Patients start a therapy machine by pressing one large lit key. It must be easy to find by touch, and keep disinfectant out of the housing.

Datum: top of the circuit board, under the key's middle.

- A push switch stands at the middle, 5 mm high. It must not be pressed at rest.
- Two green lamps on the board must show through the key.
- The housing's outer face is 10.0 mm above the board at the middle and slopes 6.4° along the key's short side. Its wall is 2.5 mm thick.
- Opening in the housing: 39.3 x 29.3 mm, corners 10 mm.
- Screw bosses beside the key leave 46 mm free along its long side.
- The key goes in from inside, before the board is screwed up against the housing.
- Finger pressure only. Quantity: 300 a year.

Silicone does three jobs here: it flexes under the finger, passes the lamps' light and seals the opening. It is compression moulded, parted at its foot.

The key is 39 x 29 mm at its foot; with its draft it passes the opening about 0.3 mm clear all round. Its top follows the housing's slope and stands 1.2 mm proud, with a 17 mm disc raised another 0.8 mm for the finger to find.

A skirt reaches 2 mm out all round and stands on the board. It is 0.4 mm taller than the gap to the housing, so screwing up the board squeezes it into a seal. At 43 mm long it clears the bosses.

Inside, the key is hollow with a 2 mm roof that bends when pressed. A 5 mm plunger hangs from it and ends 5.9 mm above the board, 0.9 mm over the switch, before the board is screwed up. The skirt's squeeze can draw the roof down by up to 0.4 mm, which still leaves 0.5 mm. A plunger that ended at 5.5 mm could be left with only 0.1 mm. That is within the moulding's tolerance, so the key could press the switch at rest. Sides taper 1° to 2° to leave the mould.

CAD program (FreeCAD, mm):

```python
"""Start key."""

import math
import FreeCAD as App
import Part
from FreeCAD import Vector

WALL = 2.5
APEX = (-81, 81, 12)
TAIL_TOP = (106, 102, 11)
BOSS_DRAFT = 1
SCREEN_SLOPE = math.degrees(math.atan2(TAIL_TOP[1] - APEX[1], TAIL_TOP[0] - APEX[0]))
KEY_Y = 76
BOARD_T = 1.6
KEY_SQUEEZE = 0.4  # of the start key's skirt, which seals its opening
KEY_L, KEY_W, KEY_R, KEY_D, KEY_PROUD, KEY_WALL, KEY_FLANGE = 39, 29, 10, 17, 1.2, 2, 2
KEY_BOARD_Z = 87
TACT_H = 5
TACT_GAP = 0.5


def screen_z(y):
    """Height of the housing's outer face at y, in the housing's own frame."""
    return APEX[1] + (y - APEX[0]) * math.tan(math.radians(SCREEN_SLOPE))


def post(diameter, length):
    """A drafted round boss or core pin, with that diameter at its tip, which grows down along -z."""
    root = diameter / 2 + length * math.tan(math.radians(BOSS_DRAFT))
    return Part.makeCone(root, diameter / 2, length, Vector(0, 0, -length))


def key_face(above):
    """A plane parallel to the housing's outer face and so far above it, seen from the top of the circuit board."""
    face = App.Placement(Vector(0, 0, screen_z(KEY_Y) - KEY_BOARD_Z - BOARD_T),
                         App.Rotation(Vector(1, 0, 0), SCREEN_SLOPE))
    return face * App.Placement(Vector(0, 0, above), App.Rotation())


def rounded_rectangle(length, width, radius, z):
    """A centred rectangular wire with round corners, at height z."""
    x, y = length / 2 - radius, width / 2 - radius
    centres = [(x, y), (-x, y), (-x, -y), (x, -y)]
    arcs = [Part.makeCircle(radius, Vector(cx, cy, z), Vector(0, 0, 1), 90 * i, 90 * (i + 1))
            for i, (cx, cy) in enumerate(centres)]
    edges = []
    for i, arc in enumerate(arcs):
        following = arcs[(i + 1) % 4]
        edges.append(arc)
        edges.append(Part.makeLine(arc.valueAt(arc.LastParameter),
                                   following.valueAt(following.FirstParameter)))
    return Part.Wire(edges)


def drafted_block(length, width, radius, taper, above):
    """A rounded block which narrows upwards from z = 0 and ends at key_face(above)."""
    height = 20
    inset = height * math.tan(math.radians(taper))
    block = Part.makeLoft([
        rounded_rectangle(length, width, radius, 0),
        rounded_rectangle(length - 2 * inset, width - 2 * inset, radius - inset, height),
    ], True, True)
    waste = Part.makeBox(100, 100, 50, Vector(-50, -50, 0))
    waste = waste.transformed(key_face(above).toMatrix())
    return block.cut(waste).Solids[0]


hollow = drafted_block(KEY_L - 2 * KEY_WALL, KEY_W - 2 * KEY_WALL, KEY_R - KEY_WALL, 2, KEY_PROUD - KEY_WALL)

# the skirt, caught between board and shell
skirt = drafted_block(KEY_L + 2 * KEY_FLANGE, KEY_W + 2 * KEY_FLANGE, KEY_R + KEY_FLANGE, 2, KEY_SQUEEZE - WALL)

cap = drafted_block(KEY_L, KEY_W, KEY_R, 1, KEY_PROUD)
top = max(cap.Faces, key=lambda f: f.CenterOfMass.z)
cap = cap.makeFillet(1, top.Edges)
key = skirt.fuse(cap).removeSplitter()

disc = Part.makeCone(KEY_D / 2, KEY_D / 2 - 0.8, 0.8)
disc = disc.transformed(key_face(KEY_PROUD).toMatrix())
key = key.fuse(disc).removeSplitter()
key = key.cut(hollow)

# the plunger, which the skirt's squeeze can draw down
plunger = post(5, 5.2)
plunger = plunger.transformed(App.Placement(Vector(0, 0, TACT_H + TACT_GAP + KEY_SQUEEZE),
                                            App.Rotation(Vector(1, 0, 0), 180)).toMatrix())
key = key.fuse(plunger).removeSplitter()

result = key
Part.show(result)
```
